- Lid of a phone clamp, and the bed for the rubber pad on which the phone rests.
- Measure from the clamp's centre; heights from the roll motor's gap.
- Clamp body: recess 45.4 x 32.8 mm, ledge at 11.6, rim at 13.2. Its end walls, 2.6 thick and ending at ±23.8, have four slots, 2.2 wide and open upward.
- In the slots slide 2 mm rods at height 9.3. One jaw's lie at +11.2 and -7.3, the other's at -11.2 and +7.3. Their springs are 3.2 across and their heads reach 11.5.
- A jaw is fully open when its heads are 2.1 from the centre, on its own side; the lid shares this stop with the body.
- Sensor board: top at 10.3, its plug to 11.8, on two posts at ±18 with 1.35 mm holes.
- Load: 17 N on an open jaw, 10 mm above its rods, lifts its heads with 8 N.
- Volume: 100,000 a year.

One moulding can do four jobs here, which saves clips and bushes. PA6-GF30 is stiff enough at 1.6 mm, and it stands the rods' sliding.

First, it closes the tray, flush with the rim and with 0.1 mm of play. Second, four tongues, 2 mm wide, reach down into the slots to 0.1 above the rods, so each slot becomes a closed guide. Inside, the flat underside lies 0.1 over the heads and takes their 8 N.

Third, four small blocks hang to 11.0. They clear a centred spring by 0.1. But the springs, of 0.4 mm wire, have 0.2 mm of play all round their rods. Their coils can stand 0.1 mm above the blocks' undersides, or 0.2 when the heads lift, and would snag on square edges as a jaw slides. So the two lower edges of each block that cross the rod have a bevel of 0.2 mm, which leads the coils under. Above it, 0.3 mm is left to catch the heads at full opening. The body's blocks lie as close under the springs; its designer is asked for the same bevel on their upper edges.

Fourth, two bosses at ±18 press on the sensor board, so the two tapping screws that hold the lid also hold the board. The screw heads sink into wells and leave the top flat for the pad, which hides them. A recess 0.5 deep gives the plug 0.3 mm of air. The mould opens straight, without side cores.

The model, in FreeCAD:

```python
"""Back plate. Closes the clamp; its tongues shut the rods' slots, and its two screws also hold the sensor board."""

import math
import FreeCAD as App
import Part
from FreeCAD import Vector

DRAFT = 0.75
PLAY = 0.1  # between mouldings
SMALL_CLEAR = 1.9
RIM = 1.1
BOARD_T = 0.8
SOCKET_H = 1.5
CLAMP_L = 47.6
CLAMP_W = 35
CLAMP_CORNER = 4.5
PLATE_Z = 11.6
CLAMP_TOP = 13.2
END_WALL = 2.6
ROD_D = 2
ROD_HEAD_H = 1.2
ROD_Z = 9.3
ROD_Y = (11.2, -7.3)
ROD_END = END_WALL + 0.6 - CLAMP_L  # from the jaw's face
SPRING_D = 3.2
COIL_BEVEL = 0.2  # as far as a spring's coils can stand above the stops' undersides
JAW_TRAVEL = 21.5
SENSOR_Z = 9.5
SENSOR_W = 9.4
SENSOR_SCREW = 18


def tan(degrees):
    return math.tan(math.radians(degrees))


def block(x0, x1, y0, y1, z0, z1, radius=0):
    """A box between these limits; the radius rounds its upright edges."""
    solid = Part.makeBox(x1 - x0, y1 - y0, z1 - z0, Vector(x0, y0, z0))
    if radius:
        upright = [e for e in solid.Edges if abs(e.tangentAt(e.FirstParameter).z) > 0.5]
        solid = solid.makeFillet(radius, upright)
    return solid


def rod(diameter, z0, z1, at=(0, 0)):
    return Part.makeCylinder(diameter / 2, z1 - z0, Vector(at[0], at[1], z0))


def post(diameter, z0, z1, at=(0, 0)):
    """A drafted boss or core pin that has this diameter at its tip, z1."""
    height = abs(z1 - z0)
    way = Vector(0, 0, math.copysign(1, z1 - z0))
    return Part.makeCone(diameter / 2 + height * tan(DRAFT), diameter / 2, height, Vector(at[0], at[1], z0), way)


JAWS = [
    App.Placement(Vector(0, 0, 0), App.Rotation(Vector(0, 0, 1), turn))
    * App.Placement(Vector(CLAMP_L / 2, 0, 0), App.Rotation())
    for turn in (0, 180)
]
ROD_STOP = ROD_END + ROD_HEAD_H + JAW_TRAVEL


def rod_stops(z0, z1, half=1.3):
    """The rods' heads meet these when a jaw is fully open; their bevels lead the springs' coils under them."""
    stop = block(ROD_STOP, ROD_STOP + 2, -half, half, z0, z1)
    bottom = [
        e for e in stop.Edges
        if abs(e.CenterOfMass.z - z0) < 0.001 and abs(e.tangentAt(e.FirstParameter).y) > 0.5
    ]
    stop = stop.makeChamfer(COIL_BEVEL, bottom)
    return [stop.translated(Vector(0, y, 0)).transformed(jaw.toMatrix()) for jaw in JAWS for y in ROD_Y]


PLATE_SCREW_Z = SENSOR_Z + BOARD_T + 0.8

inset = RIM + PLAY
half_l = CLAMP_L / 2 - inset
half_w = CLAMP_W / 2 - inset
plate = block(-half_l, half_l, -half_w, half_w, PLATE_Z, CLAMP_TOP, CLAMP_CORNER - inset)
plate = plate.cut(block(-SENSOR_SCREW + 3.2, SENSOR_SCREW - 3.2, -SENSOR_W / 2, SENSOR_W / 2, PLATE_Z, SENSOR_Z + BOARD_T + SOCKET_H + 0.3, 1))
for jaw in JAWS:
    for y in ROD_Y:
        tongue = block(-END_WALL, -0.1, y - ROD_D / 2, y + ROD_D / 2, ROD_Z + ROD_D / 2 + PLAY, CLAMP_TOP)
        plate = plate.fuse(tongue.transformed(jaw.toMatrix()))
for stop in rod_stops(ROD_Z + SPRING_D / 2 + 0.1, PLATE_Z + 0.5):
    plate = plate.fuse(stop)
plate = plate.removeSplitter()
for side in (1, -1):
    at = (side * SENSOR_SCREW, 0)
    plate = plate.fuse(post(5.6, PLATE_Z + 0.5, SENSOR_Z + BOARD_T, at))
    plate = plate.cut(post(3.5, CLAMP_TOP + 0.5, PLATE_SCREW_Z, at))
    plate = plate.cut(rod(SMALL_CLEAR, SENSOR_Z, CLAMP_TOP, at))

result = plate.removeSplitter()
Part.show(result)
```
